The owner winds a trailer jack with this handle. Its lower end is welded into a boss on the screw's axis, in a hole of 10.1 mm diameter and 12 mm depth. At the other end a plastic knob, 59 mm high, spins on it: the knob runs on a 10 mm diameter, and a floor 2.5 mm thick with an 8.3 mm hole, 48.5 mm above the knob's lower end, must be held between a shoulder and a push-on washer for an 8 mm shaft. The screw takes up to 4.2 Nm, and the hand should never need more than 60 N. Outdoors; 60,000 a year.

4.2 Nm at 60 N needs at least 70 mm of radius. I take 100 mm, which brings the force down to 42 N.

The crank is one 10 mm S355 rod with two opposite bends. Its arm runs 34 mm above the rod's lower end. With a 12 mm bend radius, that leaves 10 mm of straight rod above the boss for the weld. If someone does push with 60 N at the knob's head, the rod sees 4.9 Nm of bending at the boss, or 50 MPa, and 31 MPa of torsion.

The upright end carries the knob 12.5 mm above the arm's centre line, so it doesn't rub on the bend. The last 9 mm is milled down to 8 mm: the shoulder carries the knob's floor, and the stub takes the washer. The lower end is chamfered, and the crank is zinc plated after welding.

The part in OpenSCAD (millimetres):

```openscad
// Crank.

$fn = 96;
eps = 0.01;

ROD_D = 10;
ROD_BEND = 12;
ROD_CHAMFER = 1;
CRANK_R = 100;
CRANK_RISE = 34;
STUB_D = 8;  // the end of the crank, whose shoulder carries the knob
STUB_L = 9;
KNOB_H = 59;
KNOB_LIFT = 12.5;
KNOB_WALL = 2.5;
RECESS_H = 8;
KNOB_SEAT_H = KNOB_H - RECESS_H - KNOB_WALL;
CRANK_END = KNOB_LIFT + KNOB_SEAT_H + STUB_L;

end = CRANK_RISE + CRANK_END;
shoulder = end - STUB_L;

// Quarter bend in the xz plane, from +x towards +z.
module bend() {
    rotate([90, 0, 0])
        rotate_extrude(angle = 90)
            translate([ROD_BEND, 0])
                circle(d = ROD_D);
}

// Rod that rises from the origin and is bent in the xz plane.
module bent_rod(reach, rise, top) {
    cylinder(d = ROD_D, h = rise - ROD_BEND + eps);

    translate([ROD_BEND, 0, rise - ROD_BEND])
        rotate([0, -90, 0])
            bend();

    translate([ROD_BEND - eps, 0, rise])
        rotate([0, 90, 0])
            cylinder(d = ROD_D, h = reach - 2 * ROD_BEND + 2 * eps);

    translate([reach - ROD_BEND, 0, rise + ROD_BEND])
        rotate([0, 90, 0])
            bend();

    translate([reach, 0, rise + ROD_BEND - eps])
        cylinder(d = ROD_D, h = top - rise - ROD_BEND + eps);
}

// Ring that chamfers the foot of the rod.
module chamfer_cutter() {
    r = ROD_D / 2;
    rotate_extrude()
        polygon([
            [r - ROD_CHAMFER - eps, -eps],
            [r + eps, -eps],
            [r + eps, ROD_CHAMFER + eps]
        ]);
}

module stub() {
    translate([CRANK_R, 0, shoulder - eps])
        cylinder(d = STUB_D, h = STUB_L + eps);
}

module crank() {
    difference() {
        bent_rod(CRANK_R, CRANK_RISE, shoulder);
        chamfer_cutter();
    }
    stub();
}

crank();
```
